Live 400 V terminals on a conveyor drive must be shut in against dust and water jets, IP66, behind a cover that opens only with a tool. The terminal box has a round rim 162 mm across, with four M6 threads, 16 mm deep, on a 134 mm circle. The terminal studs end 7 mm below the rim, all within 35 mm of the axis. A rubber gasket, 114 mm inside, 155 mm outside and 2 mm thick, is glued to the cover; it has 11.5 mm holes at the screws. On the sectioned exhibit the same cover stands on four posts of 11 mm diameter, which pass through those holes. We make 600 motors a year, with one cover each.

Metal should meet metal when the screws are tight, so that the gasket's squeeze does not depend on the fitter. The gasket therefore lies in a recess 1.6 mm deep. Its last 0.4 mm, a fifth of its thickness, is pressed in before the cover's outer edge lands on the box. On the exhibit the posts bear on the floor of the same recess.

The cover is grey iron, sand-cast with its hollow, then turned and drilled. It is 160 mm across, just inside the box's edge, and 11 mm thick. The hollow is 5 mm deep and 114 mm wide at its mouth, so it covers all the studs and raises the air above them from 7 to 12 mm. The middle is still 6 mm thick.

Socket-head screws need a key. Their counterbores are 5 mm deep and leave 4.4 mm of iron between head and gasket recess. An M6 x 20 screw then reaches 14 mm into the box.

The model, in CadQuery:

```python
"""Terminal cover."""

import cadquery as cq

NOSE = 0.4
CLEAR = {5: 5.5, 6: 6.6, 8: 9, 10: 11}  # ISO 273 medium
COUNTERBORE = {6: 11, 8: 14, 10: 18}  # for ISO 4762 heads
POSTS = 4
POST_CIRCLE = 134
COVER_D, COVER_T, COVER_DISH, COVER_SCREW_SEAT, GASKET, GASKET_SINK = 160, 11, 5, 6, (114, 155, 2), 1.6

seat_r = GASKET[1] / 2 + 0.25
largest = cq.selectors.RadiusNthSelector(-1)

cover = (
    cq.Workplane("XZ")
    .polyline([
        (0, COVER_T),
        (COVER_D / 2, COVER_T),
        (COVER_D / 2, 0),
        (seat_r, 0),
        (seat_r, GASKET_SINK),
        (GASKET[0] / 2, GASKET_SINK),
        (GASKET[0] / 2 - 2, COVER_DISH),
        (0, COVER_DISH),
    ])
    .close()
    .revolve(360, (0, 0, 0), (0, 1, 0))
)

# Outer rim, gasket seat and dish
cover = cover.faces(">Z").edges().fillet(2)
cover = cover.faces("<Z").edges(largest).chamfer(0.5)
cover = cover.faces("|Z").faces(">Z[1]").edges(largest).fillet(NOSE)
cover = cover.faces("|Z").faces(">Z[2]").edges().fillet(3)

# Cover screws
cover = (
    cover.faces(">Z")
    .workplane(origin=(0, 0, COVER_T))
    .polarArray(POST_CIRCLE / 2, 180 / POSTS, 360, POSTS)
    .cboreHole(CLEAR[6], COUNTERBORE[6], COVER_T - COVER_SCREW_SEAT)
)

result = cover
```
